From the crank axis on its seam (places: forward, up, in mm), this right half of a walking toy's gear case holds 2 × 16 gear pins that start at the seam, 9, 18 and 27 forward, with gears beginning 4.3, 7.0 and 9.7 left of the seam, and a motor of 20.1 × 15.1 section at (35.6, 2.5), one flat facing the last pin, its rear end 15.5 right of the seam; a 6.1 mm boss stands out there, with a terminal 6.6 to each side of it along the flats. An 8 mm crank journal brings up to 140 N, and a 14.25 mm gear on the crank begins 2.9 left of the seam; the left half has 3.7 mm spigots at (47.5, 3.3), (7.9, 11.4) and (−10.4, 4.9), the trunk 4.4 mm ones at (49.9, 10.1) and (−2.1, 13.5), all five on the axes of 2.2 mm screws, and a switch has pins at (16.5, 5.7) and (13.5, 5.7). Two leg couplers with 4.1 mm bores at (46.4, −2.4) and (−2.1, −8.4) need holding until the trunk is shut, links sweep past 17.2 from the seam, the top of a battery box lies 9.05 below the crank axis, and 100,000 are needed yearly.

Every axis is square to the seam, so one ABS moulding drawn along them can place motor, pins and crank together, with no error between separate brackets. The outer face stops at 17 mm, 0.2 short of the links. Floor and walls are 1.5 and 1.2 mm.

The gears sit left of the seam, so the pin bosses cross it, by 4.1, 6.8 and 9.5 mm, and end 0.2 short of each gear. The last pin passes only 0.45 mm from the motor's flat, which leaves no room for a full boss. There the pin lies in an open groove that the motor closes.

The crank runs in an 8.1 mm bore, 3.4 mm long with its boss: 140/(8 · 3.4) = 5 MPa on average, greased.

Pegs 3.2 mm thick at their ends, the rear one cut to a height of 1.8 mm over the battery box, stand out into the couplers' bores. They hold the couplers loosely during assembly and run clear afterwards. Flat lugs carry the sockets for both sets of spigots.

CAD program (FreeCAD, mm):

```python
"""Right gear case.

X runs rearward, Y up and Z to the left from the seam; the crank's axis is at X 44.92, Y 54.95.
The case is drawn with Z to the right, and mirrored at the end.
"""

import math
import FreeCAD as App
import Part
from FreeCAD import Vector

RIB = 1.2
DRAFT, BOSS_DRAFT = 1.5, 0.7  # degrees
GAP = 0.1  # between mouldings that lie against each other
RUN = 0.2  # play of moulded bearings
GEAR_RUN = 0.1  # play of the gears and the crank, whose bores are formed on ground pins
SNUG = 0.05  # push fit of steel that is shut in, so that it works 0.1 tighter or looser
LEAD = 0.3  # lead-in chamfers
CLEAR_D = 2.4
BOSS_D = 4.4
SPIGOT = 0.8
PIN_D = 2
SHOULDER, HIP = (-1.5, 52.5), (47, 46.5)
LEG_X = {"front": 29, "rear": 33}  # the seam at the pivot, from the middle of the puppy
MODULE = 0.5
PINION_TEETH = 9
WHEEL_TEETH = 27
SHIFT = 0.35
WHEEL_ADDENDUM = 1.1
CENTRES = MODULE * (PINION_TEETH + WHEEL_TEETH) / 2
LEVER = 8.7
SPAN = math.dist(SHOULDER, HIP)
LEAN = math.degrees(math.asin(2 * LEVER / SPAN) - math.asin((SHOULDER[1] - HIP[1]) / SPAN))  # both levers stand square to the link
CRANK = (HIP[0] - LEVER * math.sin(math.radians(LEAN)), HIP[1] + LEVER * math.cos(math.radians(LEAN)))
GEAR_AT = [(CRANK[0] - k * CENTRES, CRANK[1]) for k in (3, 2, 1)]
MOTOR_D = 20.1
MOTOR_FLATS = 15.1
MOTOR_L = 25
MOTOR_BOSS_D = 6.1
MOTOR_TAB_X = 6.6
MOTOR_RISE = (MOTOR_D - MOTOR_FLATS) / 2  # the can stands on edge, so that the first gear's pin passes its flat
MOTOR_TILT = math.degrees(math.asin(MOTOR_RISE / CENTRES))
MOTOR_AT = (GEAR_AT[0][0] - CENTRES * math.cos(math.radians(MOTOR_TILT)), CRANK[1] + MOTOR_RISE)
CASE_Z, CASE_FLOOR, CASE_WALL = 17, 1.5, 1.2  # half width of the gear case
MOTOR_FACE = MOTOR_L - CASE_Z + CASE_FLOOR
GEAR_STEP = 2.7
GEAR_Z = [MOTOR_FACE + RUN - k * GEAR_STEP for k in range(3)]
OUTPUT_Z = 2.9
CRANK_D = 8
FLANGE_Z = 11.5
FLANGE_T = 2
HOME_AT = (CRANK[0] - 11, CRANK[1] + 5.7)
HOME_PINS = (-5.5, -2.5)
GUIDE_D = 3.2
GUIDE_SHORT = 5.5
CASE_SCREWS = ((-2.6, 58.2), (37, CRANK[1] + 11.4), (55.3, 59.8))
LUG_D = 5.8
LUG_SPIGOT_D = 3.7
MOUNT_D = 7.6
MOUNT_T = 2.4
TRUNK_SCREWS = ((-5, 65), (47, 68.4), (28, 68.4), (63, 52))  # the first two also clamp the gear case


def tan(degrees):
    return math.tan(math.radians(degrees))


def line(a, b):
    return Part.LineSegment(a, b).toShape()


def arc(a, b, c):
    return Part.Arc(a, b, c).toShape()


def post(at, start, end, d, draft=BOSS_DRAFT):
    """A round post or hole along Z: d across at start, and wider by its draft toward end."""
    length, base, along = abs(end - start), Vector(at[0], at[1], start), Vector(0, 0, end - start)
    if draft:
        return Part.makeCone(d / 2, d / 2 + length * tan(draft), length, base, along)
    return Part.makeCylinder(d / 2, length, base, along)


def rectangle(at, z, w, h, r):
    """A rectangular wire round a place, with corners of radius r."""
    x, y = w / 2 - r, h / 2 - r
    corners = [Vector(at[0] + i * x, at[1] + j * y, z) for i, j in ((1, 1), (-1, 1), (-1, -1), (1, -1))]
    if not r:
        return Part.makePolygon(corners + corners[:1])
    edges = []
    for k, corner in enumerate(corners):
        a = math.pi / 2 * k
        out, middle, on = [Vector(r * math.cos(t), r * math.sin(t), 0) for t in (a, a + math.pi / 4, a + math.pi / 2)]
        edges.append(arc(corner + out, corner + middle, corner + on))
        edges.append(line(corner + on, corners[(k + 1) % 4] + on))
    return Part.Wire(edges)


def block(at, start, end, w, h, r=0, draft=BOSS_DRAFT):
    """The same with a rectangular section, w by h, and corners of radius r."""
    more = abs(end - start) * tan(draft)
    return ruled(*[rectangle(at, z, w + 2 * grow, h + 2 * grow, r + grow if r else 0) for z, grow in ((start, 0), (end, more))])


def ruled(*wires):
    return Part.makeLoft(list(wires), True, True)


def beyond(origin, normal, reach=400):
    """All that lies under a plane."""
    box = Part.makeBox(2 * reach, 2 * reach, reach, Vector(-reach, -reach, -reach))
    return box.transformed(App.Placement(origin, App.Rotation(Vector(0, 0, 1), normal)).toMatrix())


def mouth(at, level, d, facing):
    """The lead-in of a bore, in a face at level that looks up (1) or down (-1)."""
    return post(at, level - facing * LEAD, level + facing * LEAD, d - 0.01, 45)


def other_side(part):
    return part.mirror(Vector(0, 0, 0), Vector(0, 0, 1))


PIVOT = {"front": SHOULDER, "rear": HIP}
WHEEL_TIP = MODULE * (WHEEL_TEETH / 2 + WHEEL_ADDENDUM - SHIFT)
across = App.Placement(Vector(MOTOR_AT[0], MOTOR_AT[1], 0), App.Rotation(Vector(0, 0, 1), 90 - MOTOR_TILT))


def on_motor(x, y):
    """A place on the motor's end in side view: x along its flats, y away from the gears."""
    return across.multVec(Vector(x, y, 0))


def motor_block(*sizes):
    """A block that is placed and turned with the motor."""
    return block(*sizes).transformed(across.toMatrix())


def case_outline(more, z):
    """Round the motor's can and the gears."""
    can, half = MOTOR_D / 2 + 0.05 + more, MOTOR_FLATS / 2 + 0.05 + more
    (x1, y), corner = CRANK, math.sqrt(can ** 2 - half ** 2)
    foot = Vector(MOTOR_AT[0], y - half, 0)
    nape = Vector(MOTOR_AT[0] + math.sqrt(can ** 2 - (half - MOTOR_RISE) ** 2), y + half, 0)
    low, end, high = Vector(x1, y - half, 0), Vector(x1 + half, y, 0), Vector(x1, y + half, 0)
    wire = Part.Wire([line(foot, low), arc(low, end, high),
                      line(high, nape), arc(nape, on_motor(can, 0), on_motor(corner, half)),
                      line(on_motor(corner, half), on_motor(-corner, half)), arc(on_motor(-corner, half), on_motor(-can, 0), foot)])
    return wire.translated(Vector(0, 0, z))


def slot(a, toward, reach, r, z):
    """A slot's outline, of radius r round a and round the place at reach from it."""
    a = a + Vector(0, 0, z)
    b, tip, side = a + toward * reach, toward * r, Vector(-toward.y, toward.x, 0) * r
    return Part.Wire([line(a - side, b - side), arc(b - side, b + tip, b + side),
                      line(b + side, a + side), arc(a + side, a - tip, a - side)])


def case_half(lug_height, mounts=()):
    floor, lean, boss = CASE_Z - CASE_FLOOR, CASE_Z * tan(BOSS_DRAFT), FLANGE_Z + FLANGE_T + GAP
    belly = beyond(Vector(0, CRANK[1] - MOTOR_FLATS / 2 - CASE_WALL - lean, 0), Vector(0, 1, -tan(BOSS_DRAFT)))
    pegs = []
    for leg, at in PIVOT.items():
        top = LEG_X[leg] - GUIDE_SHORT
        peg = post(at, top, 0, GUIDE_D)
        peg = peg.makeChamfer(LEAD, [e for e in peg.Edges if e.CenterOfMass.z > top - 0.01])
        pegs.append(peg.cut(belly))  # the hip's peg has a flat, over the battery box
    case = ruled(case_outline(CASE_WALL + lean, 0), case_outline(CASE_WALL, CASE_Z - CASE_WALL), case_outline(0, CASE_Z))  # bevelled to clear the back
    for peg in pegs:
        case = case.fuse(peg)
    for at, d, height, reach in [(at, LUG_D, lug_height, 3) for at in CASE_SCREWS] + [(at, MOUNT_D, MOUNT_T, 7) for at in mounts]:
        x, y = MOTOR_AT if at[0] < MOTOR_AT[0] else (min(at[0], CRANK[0]), CRANK[1])
        centre = Vector(at[0], at[1], 0)
        toward = Vector(x, y, 0) - centre
        toward.normalize()
        lug = ruled(slot(centre, toward, reach, d / 2, 0), slot(centre, toward, reach, d / 2 - height * tan(DRAFT), height))
        case = case.fuse(lug)
    case = case.removeSplitter()
    case = case.cut(ruled(case_outline(lean, 0), case_outline(0, floor)))
    case = case.fuse(post(CRANK, boss, floor, CRANK_D + 2.6))
    return case.cut([post(CRANK, 0, CASE_Z, CRANK_D + GEAR_RUN, 0), mouth(CRANK, boss, CRANK_D + GEAR_RUN, -1)])


def clear_of_wheel(at, start, end):
    return post(at, start, end, 2 * WHEEL_TIP + 0.4, DRAFT)


floor, ends = CASE_Z - CASE_FLOOR, [RUN - z for z in GEAR_Z]

# backs the motor, and holds the first pin in a groove
cradle = post(GEAR_AT[0], ends[0], floor, BOSS_D - 0.4)
cradle = cradle.cut(motor_block((0, 0), floor, ends[0], MOTOR_D, MOTOR_FLATS + GAP))
cradle = cradle.cut([post(GEAR_AT[0], GAP, ends[0], PIN_D + SNUG),
                     motor_block((0, PIN_D / 2 - CENTRES), GAP, ends[0], 0.7 * PIN_D, PIN_D)])

case = case_half(MOUNT_T, TRUNK_SCREWS[:2])
case = case.fuse(cradle)
case = case.fuse(post(GEAR_AT[1], ends[1], floor, BOSS_D))
case = case.fuse(post(GEAR_AT[2], ends[2], floor, BOSS_D).cut(clear_of_wheel(CRANK, 1 - OUTPUT_Z, -10)))
case = case.removeSplitter()
case = case.cut([post(at, -10, GAP, PIN_D + SNUG, 0) for at in GEAR_AT[1:]])
case = case.cut([mouth(at, end, PIN_D + SNUG, -1) for at, end in zip(GEAR_AT, ends)])
case = case.cut([post(at, RIB, CASE_Z, PIN_D + 0.2) for at in GEAR_AT[1:]])  # cored out
case = case.cut(post(MOTOR_AT, floor, CASE_Z, MOTOR_BOSS_D + GAP, 0))
case = case.cut([motor_block((s * MOTOR_TAB_X, 0), floor, CASE_Z, 1.8, 3.2, 0.5) for s in (-1, 1)])
case = case.cut([post((HOME_AT[0] + x, HOME_AT[1]), floor, CASE_Z, 1, 0) for x in HOME_PINS])  # the home switch's pins locate it
case = case.cut([post(at, 0, MOUNT_T, CLEAR_D, 0) for at in (*CASE_SCREWS, *TRUNK_SCREWS[:2])])
case = case.cut([post(at, SPIGOT + GAP, 0, LUG_SPIGOT_D + GAP, 0) for at in CASE_SCREWS])
case = case.cut([post(at, MOUNT_T - SPIGOT - GAP, MOUNT_T, BOSS_D + GAP, 10) for at in TRUNK_SCREWS[:2]])

result = other_side(case.removeSplitter())
Part.show(result)
```
